- Turns the sleeve round a robot's tool shaft, driven by a 15 mm wide HTD 5M belt from a 32-tooth pulley.
- Ratio needed: 1.25:1. Peak torque at the sleeve 9 N m, in both directions.
- Sleeve: 40 mm seat, turned 0.08 mm under size where the pulley sits, with a 5 mm key, 14 long. z 0 is the upper face of the sleeve bearing's inner ring, 47 mm across. A locknut above, seated at z 20.5, must clamp the bearing through the pulley.
- The bearing's housing surrounds the seat up to z 2.5, with a 56 mm bore.
- The belt's middle runs at about z 12. The driving pulley keeps the belt from climbing; this one must keep it from dropping.
- Dry, enclosed, up to 480 rpm. One per robot, 200 a year.

32 teeth times 1.25 gives 40, which puts the tooth tips at 62.5 mm. I turn the blank from 6061-T6, mill the grooves and broach the keyway.

The pulley is also the spacer between locknut and bearing, so its length is exactly 20.5 mm: a 3 mm hub, a 1.5 mm flange and 16 mm of teeth for the 15 mm belt. The hub is 49 mm across. It covers the inner ring's face and turns inside the housing's 56 mm bore, and its 3 mm keep the flange 0.5 mm above the housing.

One flange, 67 mm, at the lower end is enough, because the other pulley guards the opposite edge.

At 9 N m the key pushes with 450 N on about 9 x 2 mm, so 25 MPa, which the aluminium takes. The locknut holds the pulley endwise, so it has no set screw.

The model, in build123d:

```python
"""Quill pulley, drawn upside down: z = 0 is the toothed end under the locknut, and the hub's face at z = 20.5 sits on the bearing."""

from math import pi, radians, sin, tan
from types import SimpleNamespace as Sizes
from build123d import *

KEY_SEAT = {3: 1.8, 4: 2.5, 5: 3, 6: 3.5}  # DIN 6885 depth in the shaft, by key width
LEAD_IN = 0.5
BELT_PITCH, BELT_T, PULLEY_FLANGE_T = 5, 1.14, 1.5
GROOVE_DEPTH, GROOVE_R, GROOVE_FLARE, TOOTH_TIP_R = 2.2, 1.65, 8, 0.48  # the HTD 5M groove: round root, flared flanks, rounded tips
QUILL_PULLEY = Sizes(teeth=40, face=16, flange=67, hub=49, hub_l=3, bore=40, web=0, recess=0, key=5, set_screw=False)
WEB_HOLE = 6  # only for a pulley with a web; this one has none
PULLEY_RECESS_D = 20


def outline(*corners):
    """A flat shape through corners (x, y) or (x, y, radius)."""
    with BuildSketch() as sketch:
        Polygon(*[c[:2] for c in corners], align=None)
        for x, y, radius in (c for c in corners if len(c) > 2 and c[2]):
            fillet(sketch.vertices().sort_by_distance((x, y, 0))[0], radius)
    return sketch.sketch


def oblong(x0, x1, y0, y1, radius=0):
    return outline((x0, y0, radius), (x1, y0, radius), (x1, y1, radius), (x0, y1, radius))


def layer(shape, z0, z1, plane=Plane.XY, mode=Mode.ADD):
    """Extrudes a flat shape between two levels of a plane."""
    extrude(plane.offset(z0) * shape, amount=z1 - z0, dir=plane.z_dir, mode=mode)


def pocket(shape, z0, z1, plane=Plane.XY):
    layer(shape, z0, z1, plane, Mode.SUBTRACT)


def bosses(points, d, z0, z1, plane=Plane.XY, mode=Mode.ADD):
    with Locations(plane.offset((z0 + z1) / 2)), Locations(*points):
        Cylinder(d / 2, abs(z1 - z0), mode=mode)


def holes(points, d, z0, z1, plane=Plane.XY):
    bosses(points, d, z0, z1, plane, Mode.SUBTRACT)


def chamfered(profile):
    """A closed profile of (diameter, z) or (diameter, z, chamfer), with its chamfers drawn out."""
    points = []
    for before, (d, z, *size), after in zip(profile[-1:] + profile, profile, profile[1:] + profile[:1]):
        for other in (before, after) if size else ():
            way = Vector((other[0] - d) / 2, other[1] - z).normalized() * size[0]
            points.append((d + 2 * way.X, z + way.Y))
        points += [] if size else [(d, z)]
    return points


def turned(profile, mode=Mode.ADD):
    """Revolves a profile of diameters and heights about z."""
    revolve(Plane.XZ * outline(*[(d / 2, z) for d, z in chamfered(profile)]), Axis.Z, mode=mode)


def keyway_top(bore, key):
    return bore / 2 - KEY_SEAT[key] + key + 0.2


def keyway(bore, key, z0, z1):
    pocket(oblong(0, keyway_top(bore, key), -key / 2, key / 2), z0, z1)


def disc(d, at=(0, 0)):
    with BuildSketch() as shape, Locations(at):
        Circle(d / 2)
    return shape.sketch


def tip_d(p):
    return p.teeth * BELT_PITCH / pi - BELT_T


def pulley_profile(p):
    """Teeth from z = 0, then one flange and the hub; the two pulleys of a belt face opposite ways."""
    flange_top, top = p.face + PULLEY_FLANGE_T, p.face + PULLEY_FLANGE_T + p.hub_l
    far_end = [(WEB_HOLE, top), (WEB_HOLE, top - p.web), (p.bore, top - p.web)] if p.web else [(p.bore, top, 0.3)]
    mouth = [(p.bore, p.recess, 0.3), (PULLEY_RECESS_D, p.recess), (PULLEY_RECESS_D, 0, 0.3)] if p.recess else [(p.bore, 0, 0.3)]
    return [*mouth, (tip_d(p), 0, LEAD_IN), (tip_d(p), p.face), (p.flange, p.face), (p.flange, flange_top, 0.3),
            (p.hub, flange_top), (p.hub, top, 0.3), *far_end]


def set_screw_z(p):
    return p.face + PULLEY_FLANGE_T + (p.hub_l - p.web) / 2


def tooth_plan(p):
    """The toothed outline, with a groove on the +x axis."""
    tip = tip_d(p) / 2
    apex = tip - GROOVE_DEPTH + GROOVE_R - GROOVE_R / sin(radians(GROOVE_FLARE))
    mouth = (tip + 1 - apex) * tan(radians(GROOVE_FLARE))
    groove = outline((apex, 0, GROOVE_R), (tip + 1, -mouth), (tip + 1, mouth))
    with BuildSketch() as plan:
        Circle(tip)
        with PolarLocations(0, p.teeth):
            add(groove, mode=Mode.SUBTRACT)
        fillet(plan.vertices().filter_by(lambda corner: Vector(corner).length > tip - 0.01), TOOTH_TIP_R)
    return plan.sketch


p = QUILL_PULLEY

with BuildPart() as part:
    turned(pulley_profile(p))
    pocket(disc(p.flange + 2) - tooth_plan(p), 0, p.face)
    keyway(p.bore, p.key, 0, p.face + PULLEY_FLANGE_T + p.hub_l)
    if p.set_screw:
        holes([(0, set_screw_z(p))], 4, 0, -p.hub / 2, Plane.YZ)

result = part.part
```
